- Clamps a bicycle cassette to its hub driver; stays captive in the cassette. Light weight matters.
- Heights in mm, forwards from the clamped face, which is flat to Ø44.
- Collar on that face: Ø36 to 3.7, foot radius 0.8.
- Driver: M32 x 1 thread, 6 to 12; neck Ø30.7 to 15.8; nose Ø26, 20.8 to 25.3.
- Plastic bush: bore Ø29.9, 24.4 to 29.2, then a Ø26 lip. End play against the lip 0.1 to 0.8.
- Sprocket bores: Ø25.2 at 30.4 to 32.1; Ø25 at 34.3 to 36, moving up to 0.15 sideways under load.
- Free space: Ø48 up to 22, Ø40 up to 24.4. Frame at 38.9.
- Tool from the front: twelve splines, Ø23.4, 2 wide, entering 7 or more; 40 N m.
- Radial load at the bush 2,700 N. Wet, muddy. 200,000 yearly.

The thread lies deep inside and the tool comes from the front, so the part is a 36 mm long tube. It is turned from drawn 7075-T6, about a third of steel's weight, and anodised against water.

Behind, a 41 mm flange gives a clamping ring outside the collar, and a 36.4 mm skirt clears that collar. The thread runs from 8 to 13 mm, so 4 mm engage. A relief in front of it lets the threading tool run out. A 26.05 mm bore centres on the nose.

Outside, the 29.8 mm journal ends in a shoulder at 28.6 mm, which gives 0.6 mm of end play.

The front is tight: the sprocket bores limit the outside and the tool the inside. At 24.9 mm across, 0.65 mm of wall remains behind the 23.6 mm grooves; 40 N m gives about 67 MPa of shear there. The rim narrows to 24.6 mm, to stay clear of the moving sprocket. The splines are 10 mm long and open into the nose bore, so a broach can pass.

The model, in FreeCAD:

```python
"""Lock tube."""

import FreeCAD as App
import Part
from FreeCAD import Vector

SHEET = 1.7
SPACING = 3.9  # 11-speed standard
TEETH = [42, 36, 32, 28, 24, 21, 18, 16, 14, 12, 10]
SMALLEST = TEETH[-1]
BORES = {10: 25, 12: 25.2}  # the 12 keeps the bush in
DISH = 3
HUB_D = 36
HUB_BEND = 0.8
JOURNAL_D = 29.8
BUSH_LENGTH = 6
BUSH_LIP = 1.2
BUSH_Z = TEETH.index(12) * SPACING - BUSH_LENGTH
TUBE_Z = DISH + SHEET
TUBE_LENGTH = TEETH.index(SMALLEST) * SPACING + SHEET - TUBE_Z  # it ends flush with the smallest sprocket
END_PLAY = 0.6
SHOULDER = BUSH_Z + BUSH_LENGTH - BUSH_LIP - END_PLAY - TUBE_Z
FLANGE_D, FLANGE_TO = 41, 4
BARREL_D, BARREL_FROM, BARREL_TO = 35, 9, 17.5
JOURNAL_FROM = 22.5
FRONT_D, FRONT_TO, RIM_D = BORES[12] - 0.3, 33, BORES[10] - 0.4  # the 12 and the 10 stay clear under load
SKIRT_D, SKIRT_TO = HUB_D + 0.4, 4  # clears the collar
THREAD_D = 32
THREAD_FROM, THREAD_TO = 8, 13  # so far in that the cassette's own splines are 2 mm in mesh with the driver's before the thread bites
RELIEF_D, RELIEF_TO = 32.4, 15.5
NECK_D, NECK_TO = 31, 16.5  # clears the driver's 30.7 mm neck
NOSE_D, NOSE_FROM, NOSE_TO = 26.05, 21.5, 26  # centres on the driver's 26 mm nose
TOOL_SPLINES = 12
TOOL_W = 2.2
TOOL_D = 23.6
TOOL_ROOT_D = 22.4
EDGE = 0.3
TUBE_OUTSIDE = [
    (FLANGE_D, 0), (FLANGE_D, FLANGE_TO), (BARREL_D, BARREL_FROM), (BARREL_D, BARREL_TO), (JOURNAL_D, JOURNAL_FROM),
    (JOURNAL_D, SHOULDER - EDGE), (JOURNAL_D - 2 * EDGE, SHOULDER), (FRONT_D, SHOULDER), (FRONT_D, FRONT_TO),
    (RIM_D, FRONT_TO + EDGE), (RIM_D, TUBE_LENGTH)]
TUBE_INSIDE = [
    (SKIRT_D + 2 * HUB_BEND, 0), (SKIRT_D, HUB_BEND), (SKIRT_D, SKIRT_TO), (THREAD_D, THREAD_FROM), (THREAD_D, THREAD_TO),
    (RELIEF_D, THREAD_TO), (RELIEF_D, RELIEF_TO), (NECK_D, RELIEF_TO), (NECK_D, NECK_TO), (NOSE_D, NOSE_FROM), (NOSE_D, NOSE_TO),
    (TOOL_ROOT_D, NOSE_TO), (TOOL_ROOT_D, TUBE_LENGTH - EDGE), (TOOL_ROOT_D + 2 * EDGE, TUBE_LENGTH)]


def splines(count, width, outer_d, root_d, length):
    """Straight-sided grooves around a bore."""
    depth = outer_d - root_d
    groove = Part.makeBox(2 * depth, width, length, Vector(root_d / 2 - depth, -width / 2, 0))
    grooves = Part.makeCompound(
        [groove.rotated(Vector(0, 0, 0), Vector(0, 0, 1), i * 360 / count) for i in range(count)])
    # the cylinder's seam lies between two grooves
    core = Part.makeCylinder(outer_d / 2, length).rotated(Vector(0, 0, 0), Vector(0, 0, 1), 180 / count)
    return core.common(grooves)


points = [Vector(d / 2, 0, z) for d, z in TUBE_OUTSIDE + TUBE_INSIDE[::-1]]
profile = Part.Face(Part.makePolygon(points + points[:1]))
tube = profile.revolve(Vector(0, 0, 0), Vector(0, 0, 1), 360)
tube = tube.cut(
    splines(TOOL_SPLINES, TOOL_W, TOOL_D, TOOL_ROOT_D, TUBE_LENGTH - NOSE_TO).translated(Vector(0, 0, NOSE_TO)))

result = tube
Part.show(result)
```
